An electrical cabinet on a press brake must keep out oil mist and metal dust. This part closes the gap between its door and its rim.

All sizes are centred on the cabinet:

- The rim is a flat face, 600 x 900 mm outside. Its opening is 556 x 864 mm with 5 mm corners.
- With the door latched, the door's flat inner face stands 3.5 mm off the rim. That face is flat over 600 x 900 mm.
- The part must touch the rim all round and stay out of the opening, where a latch and a switch pass.
- The door is opened by hand for service, so the seal must recover each time.
- 40 a year, one per cabinet.

A gap of 3.5 mm between two sheet faces needs something soft that forgives small waves. I choose soft closed-cell nitrile foam, 5 mm thick. Open cells would soak up oil mist and let it creep through, and EPDM foam swells in oil. The latched door squeezes it by 1.5 mm, or 30 %, enough to follow the sheet without a hard push on the latch.

The band is 12 mm wide. Its outside is 590 x 890 mm, 5 mm inside the rim's edge all round. Its inside is 566 x 866 mm, which clears the opening by 5 mm at the sides and 1 mm at top and bottom, where the rim is narrower.

I cut it as one closed ring with rounded corners. Strip laid round the door would be cheaper in foam, but leaves at least one butt joint where mist can enter. A CNC knife needs no die, which suits 40 a year. A laser needs none either, but nitrile foam is often blended with PVC, which gives off hydrogen chloride when it burns. So I have it cut with the knife. The flat back can be glued to the door.

CAD program (FreeCAD, mm):

```python
"""Door seal: soft closed-cell nitrile foam, cut with a CNC knife."""

import FreeCAD as App
import Part
from FreeCAD import Vector

CABINET = (600, 900, 220)
DOOR_SEAL_T = 5


def oblong(u, v, r, height):
    """A block u by v about the Z axis, standing on XY, with its upright edges rounded to r."""
    block = Part.makeBox(u, v, height, Vector(-u / 2, -v / 2, 0))
    upright = [e for e in block.Edges if abs(e.BoundBox.ZLength - height) < 0.01]
    return block.makeFillet(r, upright)


w, h, _ = CABINET
outer = oblong(w - 10, h - 10, 8, DOOR_SEAL_T)
inner = oblong(w - 34, h - 34, 5, DOOR_SEAL_T)

result = outer.cut(inner)
Part.show(result)
```
